A measuring robot carries a gamma probe upright inside its body, and this holder must grip it so that it can be exchanged with the cover off. Taking the point midway between two post tops as datum, the posts are 8 mm wide, threaded M3 and 37 mm apart; the probe's shank is 22 mm across and 24 mm long, and its lead leaves sideways in a 5 mm sleeve, 19 mm above the shank's lower end. The body's rim stands 16 mm above the post tops, and the key for clamping comes in level over it, 40 degrees off the line of the posts; a shielded probe weighs up to 0.4 kg, the robot drives gently indoors, and 50 are built a year.

The grip has to suit a plain round shank and be worked from one side, so I use a cup with a single set screw. Printed in PA12 powder, cup, feet and lug are one piece, and 50 a year need no tool.

The bore is 22.5 mm wide and 14 mm deep, in a cup 28 mm across, which leaves walls of 2.75 mm. The shank stands on a seat 8 mm above the posts. The underside of the lead's sleeve is then at 24.5 mm, just over the cup's 22 mm top, so the probe lifts straight out.

The set screw lies at 18 mm. That is above the rim, where the key can reach it, and 10 mm up the shank, well inside the cup. It runs in a brass insert, since a thread cut in nylon would wear with each change of probe; a lug that reaches 18 mm from the cup's axis gives the insert its length.

Two ears, 3 mm thick, take the M3 screws. The heaviest probe loads them with only 0.4 x 9.81 = 4 N.

The model, in build123d:

```python
"""Probe holder."""

from build123d import *

COLUMN_D = 10
INSERT_D = 4
M3_CLEAR = 3.4
LEAD_IN = 0.5
PROBE_D = 22
CUP_D = 28
CUP_H = 22
CUP_FOOT = 3
CUP_SEAT = 8
CUP_PLAY = 0.5
CUP_EAR_Y = 18.5
CUP_LUG, CUP_LUG_W, CUP_LUG_TURN, CUP_SCREW_Z = 18, 8, 40, 18  # the set screw lies above the chassis' rim
UP, DOWN = (Align.CENTER, Align.CENTER, Align.MIN), (Align.CENTER, Align.CENTER, Align.MAX)
CUP_SCREW = Rot(0, 0, CUP_LUG_TURN) * Pos(0, CUP_LUG, CUP_SCREW_Z) * Rot(-90, 0, 0)

with BuildPart() as holder:
    with BuildSketch():
        SlotCenterToCenter(2 * CUP_EAR_Y, COLUMN_D, rotation=90)
        with GridLocations(0, 2 * CUP_EAR_Y, 1, 2):
            Circle(M3_CLEAR / 2, mode=Mode.SUBTRACT)
    extrude(amount=CUP_FOOT)
    Cylinder(CUP_D / 2, CUP_H, align=UP)
    with Locations(Rot(0, 0, CUP_LUG_TURN)):  # lug for the set screw
        Box(CUP_LUG_W, CUP_LUG, CUP_H, align=(Align.CENTER, Align.MIN, Align.MIN))
    with Locations((0, 0, CUP_H)):
        CounterSinkHole((PROBE_D + CUP_PLAY) / 2, (PROBE_D + CUP_PLAY) / 2 + LEAD_IN, CUP_H - CUP_SEAT, counter_sink_angle=90)
    with Locations(CUP_SCREW):
        Cylinder(INSERT_D / 2, CUP_LUG / 2, align=DOWN, mode=Mode.SUBTRACT)

result = holder.part
```
